Datum: a point on a robot turret's side face, x forward, y up, in mm.

- Carries a cable harness from the turret to the shoulder, beside the swinging arm.
- Turret: 40 × 40 cable window centred at (4, −11); M5 threads at x = −26 and 33, y = −30 and −3. No other support.
- At (98, 185): a Ø70 sleeve with a Ø96 flange, on four M4 on an 84 mm circle, the first at 18°. Its seal tolerates ±1 mm in and out.
- On the line from window to sleeve: a connector on two M4, 33 mm along and 15 to each side; a clamp on two M4, 108 mm along and 22 to each side.
- A cover follows the plate's edge, on M4 at (−17, 60), (66, 18), (28, 154), (114, 111).
- Harness pull: 30 N, square to the plate.
- Water jets. 1,000 a year.

This is a cantilever: the sleeve sits about 200 mm from the nearest screws and may move only 1 mm. In steel, about 105 mm wide and 4 mm thick, the plate gives roughly 0.7 mm under 30 N. At 3 mm thickness it would give 1.6, and aluminium would give three times as much as steel. The gasket under its foot adds a little, which has to be tried.

Four millimetres also hold an M4 thread over one diameter, so all twelve small threads are tapped straight into the plate, with no nuts behind it near the moving arm.

The outline is two arcs joined by straight lines. A radius of 58 mm round the sleeve leaves 10 mm outside its flange for the cover's gasket, and 52 mm round the window leaves 9 mm outside the M5 heads.

The plate is laser-cut, then drilled and tapped in a jig and painted.

The model, in CadQuery:

```python
"""Guide plate."""

import math
import cadquery as cq


def polar(r, angle):
    return r * math.cos(math.radians(angle)), r * math.sin(math.radians(angle))


def circle_of(count, pcd, first=0):
    return [polar(pcd / 2, first + k * 360 / count) for k in range(count)]


SHOULDER_X, SHOULDER_Z = 150, 465
CLEAR = {3: 3.4, 4: 4.5, 5: 5.5, 6: 6.6, 8: 9, 10: 11, 12: 13.5, 16: 18}
HARNESS_D = 24


def clamp_screws(harness, angle=0):
    return circle_of(2, harness + 20, angle)


DUCT_X = 52
DUCT_Z = 280
DUCT_WINDOW, DUCT_W, DUCT_H = (4, -11), 40, 40
DUCT_SCREWS = [(x, y) for y in (-30, -3) for x in (-26, 33)]
GUIDE_ENDS = (0, -10), 52, (SHOULDER_X - DUCT_X, SHOULDER_Z - DUCT_Z), 58
GUIDE_T = 4
SLEEVE_D = 70
SLEEVE_SCREWS = circle_of(4, 84, 18)
GUIDE_SCREWS = [(-17, 60), (66, 18), (28, 154), (114, 111)]
GUIDE_RUN = cq.Vector(GUIDE_ENDS[2]) - cq.Vector(DUCT_WINDOW)
GUIDE_LANE = cq.Plane((*DUCT_WINDOW, GUIDE_T), GUIDE_RUN, (0, 0, 1))  # on the plate, x from the window to the sleeve
COUPLING_X = (38, 66, 94)
SADDLE_X = 108
COUPLING_SCREWS = [(COUPLING_X[0] - 5, y) for y in (-15, 15)]


def hull_of(a, ra, b, rb):
    """The outline round two circles."""
    apart, way = math.dist(a, b), math.degrees(math.atan2(b[1] - a[1], b[0] - a[0]))
    spread = math.degrees(math.acos((ra - rb) / apart))

    def on(centre, r, angle):
        x, y = polar(r, way + angle)
        return centre[0] + x, centre[1] + y

    return (
        cq.Workplane("XY")
        .moveTo(*on(a, ra, spread))
        .threePointArc(on(a, ra, 180), on(a, ra, -spread))
        .lineTo(*on(b, rb, -spread))
        .threePointArc(on(b, rb, 0), on(b, rb, spread))
        .close()
    )


def offsets(places, points):
    return [(x + dx, y + dy) for x, y in places for dx, dy in points]


LANE_SCREWS = COUPLING_SCREWS + offsets([(SADDLE_X, 0)], clamp_screws(HARNESS_D, 90))

window = (
    cq.Workplane("XY")
    .box(DUCT_W, DUCT_H, GUIDE_T, centered=(True, True, False))
    .edges("|Z")
    .fillet(10)
    .translate((*DUCT_WINDOW, 0))
)

plate = (
    hull_of(*GUIDE_ENDS)
    .extrude(GUIDE_T)
    .cut(window)
    .copyWorkplane(cq.Workplane("XY", origin=(0, 0, GUIDE_T)))
    .pushPoints([GUIDE_ENDS[2]])
    .hole(SLEEVE_D + 0.4)
    .pushPoints(DUCT_SCREWS)
    .hole(CLEAR[5])
    .pushPoints(GUIDE_SCREWS + offsets([GUIDE_ENDS[2]], SLEEVE_SCREWS))
    .hole(4)
    .copyWorkplane(cq.Workplane(GUIDE_LANE))
    .pushPoints(LANE_SCREWS)
    .hole(4)
)

result = plate
```
